This is the thin fork that carries one 300 mm wafer (130 g, 0.8 mm thick) by vacuum. It enters cassettes with 10 mm pitch, and stations that hold the wafer on a pedestal up to 100 mm across. Two per robot, 400 a year, in clean dry air.

Measure from the front edge of the holder's pocket.
- The pocket is 54 mm wide and 32 mm deep. Two M4 screws clamp the fork 16 mm behind the edge, 33 mm apart. Vacuum arrives from below on the centreline, 27 mm behind.
- The wafer's centre is 200 mm ahead. It rests on two bonded pads, 36 x 11 x 1.5 mm, centred 211 mm ahead and 73 mm to each side. Each pad has its air hole 12.5 mm nearer the holder.
- A 2 mm plate stiffens the root from above. Its M2 screws are 43 mm ahead at ±16 and ±43, and 56 mm ahead at ±70.
- Strip 5 mm wide and 0.5 mm thick is available to cover air grooves.

In a 10 mm pitch the fork must be thin, yet air has to reach both pads. I mill it from 3 mm of 7075, which stays stiff and flat enough to carry grooves. The load is small: the wafer's 1.3 N at 200 mm is 0.26 N m, the fork's own 1.7 N at 96 mm adds 0.17 N m, and the 53.8 x 3 mm neck sees about 5 MPa.

The groove is 1.5 mm deep and 2.5 mm wide, in the upper face. It starts at the vacuum hole, forks 48 mm ahead of the holder and runs along both fingers to the pads. A wider step, 0.5 mm deep, takes the cover strip flush. That leaves an air way of 2.5 x 1 mm over a 1.5 mm floor. The pads sit in recesses of the same 0.5 mm and stand 1 mm proud, so only they touch the wafer.

The fork is 160 mm wide with a throat of 128 mm, open at the front. It passes the 100 mm pedestal with 14 mm or more each side, and leaves fingers 16 mm wide.

CAD program (CadQuery, mm):

```python
"""Blade."""

import math

import cadquery as cq

CLEAR = {2: 2.4, 2.5: 2.9, 3: 3.4, 4: 4.5, 5: 5.5, 6: 6.6}
PORT_X = 27
PORT_D = 2.2
ROOT_L, ROOT_W, CLAMP_SPOTS = 32, 54, [(16, -16.5), (16, 16.5)]
BLADE_T, BLADE_W, BLADE_TIP, BLADE_NECK, BLADE_SHOULDER, THROAT_X, THROAT_R = 3, 160, -231, -27, -54, -189, 64
ROOT_SPOTS = [(x, s * y) for s in (-1, 1) for x, y in ((-43, 16), (-43, 43), (-56, 70))]
PAD_AT, PAD, PAD_HOLE_X = (-211, 73), (36, 11, 1.5), 12.5
CHANNEL_W, CHANNEL_DEPTH, STRIP_W, STRIP_T, CHANNEL_FORK, CHANNEL_KNEE = 2.5, 1.5, 5, 0.5, -48, -117

ROOT_FIT = (ROOT_L - 0.1, ROOT_W / 2 - 0.1, 3.5)


def blade_blank():
    w = BLADE_W / 2
    half = [ROOT_FIT, (BLADE_NECK, ROOT_FIT[1], 7), (BLADE_SHOULDER, w, 5), (BLADE_TIP, w, 5), (BLADE_TIP, THROAT_R, 5)]
    other = [(x, -y, r) for x, y, r in half[::-1]]
    blank = (
        cq.Workplane("XY")
        .polyline([c[:2] for c in half] + [(THROAT_X, THROAT_R)])
        .threePointArc((THROAT_X + THROAT_R, 0), (THROAT_X, -THROAT_R))
        .polyline([c[:2] for c in other], includeCurrent=True)
        .close()
        .extrude(BLADE_T)
    )
    for x, y, r in half + other:
        blank = blank.edges("|Z").edges(cq.selectors.NearestToPointSelector((x, y, BLADE_T / 2))).fillet(r)
    return blank


def channel(width, depth):
    x, y = PAD_AT
    fork = (CHANNEL_FORK, 0)
    runs = [((PORT_X, 0), fork)]
    for s in (-1, 1):
        knee = (CHANNEL_KNEE, s * y)
        runs += [(fork, knee), (knee, (x + PAD_HOLE_X, s * y))]
    cutter = cq.Workplane("XY")
    for a, b in runs:
        dx, dy = b[0] - a[0], b[1] - a[1]
        slot = (
            cq.Workplane("XY", origin=(0, 0, BLADE_T - depth))
            .center((a[0] + b[0]) / 2, (a[1] + b[1]) / 2)
            .slot2D(math.hypot(dx, dy) + width, width, math.degrees(math.atan2(dy, dx)))
            .extrude(depth)
        )
        cutter = cutter.union(slot) if cutter.size() and cutter.solids().size() else slot
    return cutter


blade = blade_blank()
blade = blade.cut(channel(CHANNEL_W, CHANNEL_DEPTH))
blade = blade.cut(channel(STRIP_W + 0.3, STRIP_T))

pad = (
    cq.Workplane("XY")
    .box(PAD[0], PAD[1], STRIP_T, centered=(True, True, False))
    .edges("|Z")
    .fillet(3)
)
for s in (-1, 1):
    blade = blade.cut(pad.translate((PAD_AT[0], s * PAD_AT[1], BLADE_T - STRIP_T)))

blade = (
    blade.faces(">Z")
    .workplane(origin=(0, 0, BLADE_T))
    .pushPoints([(PORT_X, 0)])
    .hole(PORT_D)
    .pushPoints(CLAMP_SPOTS)
    .hole(CLEAR[4])
    .pushPoints(ROOT_SPOTS)
    .hole(2)
)

result = blade
```
